Two bucket seats in an indoor vehicle are held by their sides, with one bracket left and one right: four a year, all alike. Origin: on the mounting surface, in the middle of the seat's four fixing points; x across, y along, z up.

- The seat's flat sides stand at x ±225, with M8 threads at y ±130, z 50.
- The mounting surface takes M8 screws at x ±178, y ±130, put in from above before the seat is on.
- The seat's underside is at z 28 between its sides. Side covers stick out above z 72.
- Seat and rider press down with 920 N. If the vehicle pitches 53 degrees in an emergency stop, up to 730 N act along y.
- The belts have their own anchors.
- Visible from outside; black.

The seat is held from the side and the floor screws lie 47 further in, under it, so an angle with its foot turned inward joins the two. It is 4 mm S235, laser-cut, bent once and powder-coated black.

Each bracket carries 460 N. Taken as if the foot had no support outside its screws, that's 460 x 47 = 21.6 Nm. The foot is 310 long, less two holes, and sees about 28 MPa. Along y the upright is loaded in its own plane, where it's very stiff, but the seat also tips. With the 730 N taken 400 above the mounting surface, that's 292 Nm; over the 260 between the screws it puts 560 N more on one end of each bracket. With that end's 140 N of weight, it's 700 N x 47 = 32.9 Nm on half the foot, or about 85 MPa. S235 yields at 235, so it holds.

The upright's inner face stands at x 225, flat on the seat's side. It ends at z 68, 4 under the covers. The foot and a screw head take about 8.4 of the 28 beneath the seat.

All four holes are 9 mm, at y ±130, so the bracket is symmetrical and fits either side turned round.

CAD program (FreeCAD, mm):

```python
"""Seat bracket."""

import math
import FreeCAD as App
import Part
from FreeCAD import Vector

PAN_HALF = 225
MOUNT_PITCH = 260
MOUNT_FOOT_X = 178
MOUNT_Z = 50
MOUNT_T = 4
X = Vector(1, 0, 0)
Z = Vector(0, 0, 1)
SIDES = (-1, 1)
CLEAR = {3: 3.4, 4: 4.5, 5: 5.5, 6: 6.6, 8: 9, 10: 11}


def folded(start, legs, t, r, y):
    """The section of a strip folded up by 90 degrees, in XZ at the given y."""
    bend_x, bend_z = start + legs[0], r + t
    top = bend_z + legs[1]
    outer, inner = r + t, r

    def on_bend(radius, angle):
        a = math.radians(angle)
        return Vector(bend_x + radius * math.cos(a), y, bend_z + radius * math.sin(a))

    foot_bottom = Vector(start, y, 0)
    foot_top = Vector(start, y, t)
    end_outer = Vector(bend_x + outer, y, top)
    end_inner = Vector(bend_x + inner, y, top)
    curves = [
        Part.LineSegment(foot_bottom, on_bend(outer, -90)),
        Part.Arc(on_bend(outer, -90), on_bend(outer, -45), on_bend(outer, 0)),
        Part.LineSegment(on_bend(outer, 0), end_outer),
        Part.LineSegment(end_outer, end_inner),
        Part.LineSegment(end_inner, on_bend(inner, 0)),
        Part.Arc(on_bend(inner, 0), on_bend(inner, -45), on_bend(inner, -90)),
        Part.LineSegment(on_bend(inner, -90), foot_top),
        Part.LineSegment(foot_top, foot_bottom),
    ]
    return Part.Face(Part.Wire([c.toShape() for c in curves]))


MOUNT_LEGS = (PAN_HALF - MOUNT_T - MOUNT_FOOT_X + 14, MOUNT_Z + 10)

ys = [s * MOUNT_PITCH / 2 for s in SIDES]
half_width = MOUNT_PITCH / 2 + 25
section = folded(MOUNT_FOOT_X - 14, MOUNT_LEGS, MOUNT_T, MOUNT_T, -half_width)
part = section.extrude(Vector(0, 2 * half_width, 0))

holes = [Part.makeCylinder(CLEAR[8] / 2, MOUNT_T, Vector(MOUNT_FOOT_X, y, 0), Z) for y in ys]
holes += [Part.makeCylinder(CLEAR[8] / 2, MOUNT_T, Vector(PAN_HALF, y, MOUNT_Z), X) for y in ys]

result = part.cut(holes)
Part.show(result)
```
